A welding cable of 16 mm and two motor leads of 7 mm pass through the hollow reducer that turns a robot's forearm. The reducer's inner shaft spins at up to 3,000 rpm, and the cables must never touch it. The part wanted lines the bore and turns with the forearm, ±170°.

Positions are in mm from the reducer's output face, positive towards the forearm:
- Spinning bore: 41 across, from -62 to -3. The output flange, which turns with the forearm, has the same bore from -2 to 0.
- A fixed guard with a 35 eye ends at -65.
- Forearm hub, bolted to the output face: a recess 45 across from 0 to 2, then a 39 H7 bore from 2 to 11. The forearm is hollow beyond.
- The part must not creep along the axis or touch the shaft.
- The cables slide and twist inside, so no sharp edges.
- 400 a year.

Side by side, the cables measure 16 + 7 + 7 = 30 mm, so a 36 mm bore leaves them free to move. The forearm's 39 mm bore then leaves a wall of about 1.5 mm. The outside is 38.94 mm, which keeps 1 mm a side from the spinning shaft.

The tube is held only in the forearm, since the whole length through the reducer must hang free. A collar 44 mm across and 1.8 mm thick sits in the hub's recess. It is wider than the reducer's bore, so once the two are bolted together the tube cannot move either way by more than 0.2 mm. Glue in the 39 mm bore takes up the play.

It is 80 mm long. It starts 1 mm from the guard's eye, so leads cannot slip between them, and ends 5 mm beyond the hub. Both mouths widen by 0.7 mm a side over 2 mm.

Aluminium 6061 is light and turns well at this thin wall. Anodising gives the cables a hard surface to slide on.

The part in CadQuery (millimetres):

```python
"""J4 guide tube, about z. z = 0 is its end at the guard, 64 behind the reducer's output face, and z grows towards the forearm.

J4_SEAT, J4_OUTPUT_FACE, HUB_FLOOR and J4_TUBE_BACK are measured from the elbow's axis.
"""

import cadquery as cq

J4_SEAT = 196
J4_OUTPUT_FACE = J4_SEAT + 39
HUB_FLOOR = 246
J4_TUBE, J4_TUBE_BACK, J4_TUBE_COLLAR = (36, 39), 171, (44, 2)  # its collar lies between the reducer and the hub

J4_TUBE_FACE, J4_TUBE_END = J4_OUTPUT_FACE + J4_TUBE_COLLAR[1] - J4_TUBE_BACK, HUB_FLOOR + 5 - J4_TUBE_BACK
J4_TUBE_IN, J4_TUBE_OUT = J4_TUBE[0] / 2, J4_TUBE[1] / 2 - 0.03
J4_GUIDE_TUBE = [
    (J4_TUBE_IN + 0.7, 0),
    (J4_TUBE_OUT - 0.3, 0),
    (J4_TUBE_OUT, 0.3),
    (J4_TUBE_OUT, J4_TUBE_FACE - 1.8),
    (J4_TUBE_COLLAR[0] / 2, J4_TUBE_FACE - 1.8),
    (J4_TUBE_COLLAR[0] / 2, J4_TUBE_FACE),
    (J4_TUBE_OUT, J4_TUBE_FACE),
    (J4_TUBE_OUT, J4_TUBE_END - 0.3),
    (J4_TUBE_OUT - 0.3, J4_TUBE_END),
    (J4_TUBE_IN + 0.7, J4_TUBE_END),
    (J4_TUBE_IN, J4_TUBE_END - 2),
    (J4_TUBE_IN, 2),
]

result = cq.Workplane("XZ").polyline(J4_GUIDE_TUBE).close().revolve(360, (0, 0), (0, 1))
```
